Shaft of a servo motor: 5000 rpm, up to 19 N m, 580 N radial at the middle of the output end, 116 N axial. 5,000 a year. Millimetres behind the mounting face:

- -40 to 0: output end 19 k6, key 6 x 25 centred at -22.5, seat 3.5 deep, M6 thread 16 deep.
- 1 to 6: a 20 mm seal may be added.
- 9 to 23: bearing, bore 20, fitted from the front; 1.2 circlip ahead.
- 34.65 to 93.45: ring, two rotor sleeves, ring, bore 26, from the rear; key 5 x 50 centred at 64.05, seat 3 deep. Sleeves end tight, but must find the key first. 1.2 circlip from 93.95.
- 102.5 to 116.5: brake hub, bore 22, shrunk on; key 5 x 12, seat 3 deep.
- 151.5 to 161.5: bearing, bore 17; 1 mm circlip behind.
- 167 to 179: encoder taper 1:10 from 10 mm, M4 thread.

C45 bar is turned against the tailstock, and every seat is then ground between centres, so that bearings, rotor and encoder run true to each other.

The largest diameter is a 30 mm collar just ahead of the rotor. From there the shaft only steps down, so the front bearing goes on from the front, and rotor, hub, rear bearing and encoder from the rear.

The sleeves' seat is 26.03 mm, but behind 82 mm it drops to 25.95 mm. The key reaches back to 89 mm, so a sleeve takes the key while it still slides, and grips afterwards. The hub's seat is 22.035 mm for a shrink fit, and the bearing seats are 0.005 mm over size.

The worst notches are the front circlip groove and the shoulder behind the front bearing. The groove, 19 mm across, sees 580 N × 29 mm / 673 mm³ = 25 MPa of bending, and the shoulder about the same, which C45 takes without hardening. Both end threads have centre cones, which also serve for turning and grinding.

The part in build123d (millimetres):

```python
"""Shaft."""

from functools import cache
from math import radians, tan
from build123d import *

pitch = {2.5: 0.45, 3: 0.5, 4: 0.7, 6: 1}
drill_point = 140
front_bearing, front_bearing_at = (20, 47, 14), 9
rear_bearing, rear_bearing_at = (17, 35, 10), 151.5
retainer_at = front_bearing_at + front_bearing[2]
wave_at = rear_bearing_at + rear_bearing[2]
front_clip, rear_clip = (19, 1.2, 2.6), (16.2, 1, 2.3)  # DIN 471: groove, thickness, width of the back
sheet_t = 0.35
sheets = 146
stack = sheets * sheet_t
stack_at = 38.5
sleeve_l = 25.4
sleeve_bore = 26
balance_t = 4
rotor_mid_at = stack_at + stack / 2
rotor_at = rotor_mid_at - sleeve_l
tight, hub_tight, bearing_tight = 0.03, 0.035, 0.005
sleeve_seat_at = rotor_mid_at + 18  # behind this the sleeves slide freely, and take their key before they grip
rotor_clip_room = 0.5  # for the sleeves' length as sintered and the rings' glue; the circlip only backs up the bond
rotor_clip, rotor_clip_at = (24.9, 1.2, 3.1), rotor_mid_at + sleeve_l + balance_t + rotor_clip_room  # DIN 471
brake_l = 25
brake_back_at = 147
pole_at = brake_back_at - brake_l
air_gap = 0.2
armature_t = 4.8
armature_at = pole_at - air_gap - armature_t
hub_bore, hub_l = 22, 14
hub_at = armature_at - 0.5 - hub_l
taper_at, taper_l, taper_d, taper_slope = 167, 12, 10, 1 / 10
shaft_d, shaft_l = 19, 40
end_thread, tail_thread = (6, 16), (4, 9)
tail_at = taper_at + taper_l
output_key = (6, 25, 3.5, -22.5)
rotor_key = (5, 50, 3, rotor_mid_at)
hub_key = (5, 12, 3, hub_at + hub_l / 2)
key_tight = 0.02
key_end_play = 0.2


def outline(corners, plane=Plane.XY):
    """A face through corners (x, y), or (x, y, radius) where they are rounded."""
    with BuildSketch() as sketch:
        with BuildLine():
            Polyline([corner[:2] for corner in corners], close=True)
        make_face()
        for x, y, radius in (corner for corner in corners if len(corner) == 3):
            fillet(sketch.vertices().sort_by_distance((x, y, 0))[0], radius)
    face = sketch.face()
    return plane * (face if face.normal_at().Z > 0 else -face)


def half_section(corners):
    """The face that is revolved about z, from corners (r, z)."""
    return outline(corners, Plane.XZ)


def drill_depth(d, thread, spare=3):
    return thread + spare * pitch[d]


@cache
def tapped_hole(d, thread, spare=3):
    """A blind tapped hole from z = 0 downward, drilled some spare pitches deeper."""
    core, deep = (d - pitch[d]) / 2, drill_depth(d, thread, spare)
    with BuildPart() as hole:
        revolve(half_section([(0, 0), (d / 2, 0), (d / 2, -thread), (core, -thread), (core, -deep),
                              (0, -deep - core / tan(radians(drill_point / 2)))]), Axis.Z)
    return hole.part


hanging = (Align.CENTER, Align.CENTER, Align.MAX)
shaft_steps = [(shaft_d, 0), (front_bearing[0] - 0.05, front_bearing_at - front_clip[1]),
               (front_bearing[0] + bearing_tight, retainer_at), (26, 30), (30, rotor_at - balance_t),
               (sleeve_bore + tight, sleeve_seat_at), (sleeve_bore - 0.05, rotor_clip_at + 4), (25, hub_at),
               (hub_bore + hub_tight, hub_at + hub_l + 1), (21.5, rear_bearing_at), (rear_bearing[0] + bearing_tight, wave_at + 3.5), (taper_d, taper_at)]
clip_grooves = [(front_clip[0], front_bearing_at - front_clip[1] - 0.1, front_bearing_at),
                (rear_clip[0], wave_at, wave_at + rear_clip[1] + 0.1),
                (rotor_clip[0], rotor_clip_at, rotor_clip_at + rotor_clip[1] + 0.1)]
tail_r_small = (taper_d - taper_l * taper_slope) / 2


def shaft_corners():
    corners = [(shaft_d / 2 - 1, -shaft_l), (shaft_d / 2, 1 - shaft_l)]
    for (d, z), (following, _) in zip(shaft_steps, shaft_steps[1:]):
        a, b = d / 2, following / 2
        if abs(a - b) < 0.6:
            corners += [(a, z), (b, z + 1)] if b > a else [(a, z - 1), (b, z)]  # lead-in cone
        elif b > a:
            corners += [(a, z), (b - 0.3, z), (b, z + 0.3)]
        else:
            corners += [(a, z - 0.3), (a - 0.3, z), (b, z)]
    return corners + [(taper_d / 2, taper_at), (tail_r_small, tail_at)]


def seat_floor_y(key):
    return next(d for d, z in shaft_steps if z > key[3]) / 2 - key[2]


with BuildPart() as shaft:
    revolve(half_section([(0, -shaft_l), *shaft_corners(), (0, tail_at)]), Axis.Z)
    for d, a, b in clip_grooves:
        revolve(half_section([(d / 2, a), (d, a), (d, b), (d / 2, b)]), Axis.Z, mode=Mode.SUBTRACT)
    for key in (output_key, rotor_key, hub_key):
        with BuildSketch(Plane((0, seat_floor_y(key), key[3]), x_dir=(0, 0, 1), z_dir=(0, 1, 0))):
            SlotOverall(key[1] + key_end_play, key[0] - key_tight)
        extrude(amount=key[0], mode=Mode.SUBTRACT)
    # Tapped holes, each with a 60 degree centre cone 1.4 wider than its thread
    for (d, deep), end in ((end_thread, Location((0, 0, -shaft_l), (180, 0, 0))), (tail_thread, Location((0, 0, tail_at)))):
        with Locations(end):
            add(tapped_hole(d, deep), mode=Mode.SUBTRACT)
            Cone(0, d / 2 + 0.7, (d / 2 + 0.7) / tan(radians(30)), align=hanging, mode=Mode.SUBTRACT)

result = shaft.part
```
